- Sits on the filler cap of a drone's spray tank and lets air in as liquid leaves, up to 5 L a minute, with a loss of at most 20 mbar in the knob.
- Datum: the cap's top face. A hollow stem, 18 mm across and 6 mm high, stands on it. A bead 0.45 mm proud runs round the stem, starting 4 mm up.
- A rubber check valve rests on the stem's end by a flange 18 mm across and 1.5 mm thick. The knob must hold it down tightly.
- A rubber tether's eye, 2 mm thick and 29 mm across, lies round the stem's foot. It must turn freely but not come off.
- Crop chemicals, sun, gloved hands.
- 3,000 a year.

A snap fit needs no extra part, and polypropylene both flexes over the bead and resists the chemicals. The knob is injection moulded, in black with a UV stabiliser, as plain polypropylene turns brittle in the sun.

A lip inside passes the bead with 0.4 mm of interference a side and catches beneath it. From there, the knob's roof is placed to squeeze the valve's flange by 0.3 mm, which seals it. The lower edge stops 2.3 mm above the cap, so the tether's eye has 0.3 mm of play, and the knob's 30 mm width keeps the eye on.

A solid knob would sink and warp. It is therefore two rings, each about 2 mm thick, under a 2 mm roof. The steel that forms the gap between them keeps the inner ring from spreading, so the lip, 0.45 mm deep with a nearly square catch, would tear as the knob left the mould. The bore is therefore moulded plain, at the lip's 18.1 mm with a little draft above, and the 19 mm groove above the lip is turned afterwards, right up to the roof. This costs a second operation on each knob, and leaves the inner ring about 1.6 mm thick just above the lip. Air enters through a 2 mm hole: 5 L/min makes 27 m/s there and costs about 11 mbar. The small hole also keeps most dirt out.

CAD program (CadQuery, mm):

```python
"""Vent knob. Snapped on the cap's stem, it keeps the tether's eye on, clamps the vent valve's flange and lets air in.
z = 0 is its lower edge, 2.3 above the cap's top face."""

import cadquery as cq

KNOB_D, KNOB_STEM_D, KNOB_STEM_H, VENT_D = 30, 18, 6, 2
VALVE_FLANGE_T = 1.5
VALVE_SQUEEZE = 0.3
TETHER_T = 2
BARB = 0.45


def turned(profile):
    """Revolves a profile of (radius, height) about the z axis."""
    return cq.Workplane("XZ").polyline(profile).close().revolve(360, (0, 0), (0, 1))


stem = KNOB_STEM_H - TETHER_T - 0.3
depth = stem + VALVE_FLANGE_T - VALVE_SQUEEZE
lip, groove = KNOB_STEM_D / 2 + 0.05, KNOB_STEM_D / 2 + BARB + 0.05
# as moulded, with a plain bore that lets the core out
blank = turned([(VENT_D / 2, depth), (lip - 0.1, depth), (lip, stem - 1.85), (lip, 0.7), (groove, 0),
                (KNOB_STEM_D / 2 + 2, 0), (KNOB_STEM_D / 2 + 2.2, depth), (KNOB_D / 2 - 2.2, depth), (KNOB_D / 2 - 2, 0), (KNOB_D / 2, 0),
                (KNOB_D / 2 - 0.2, depth + 1), (KNOB_D / 2 - 1.2, depth + 2), (VENT_D / 2, depth + 2)])
# The groove that leaves the lip is turned, as a moulded lip would tear
knob = blank.cut(turned([(lip - 0.3, stem - 2.1), (groove, stem - 1.85), (groove - 0.1, depth), (lip - 0.3, depth)]))

result = knob
```
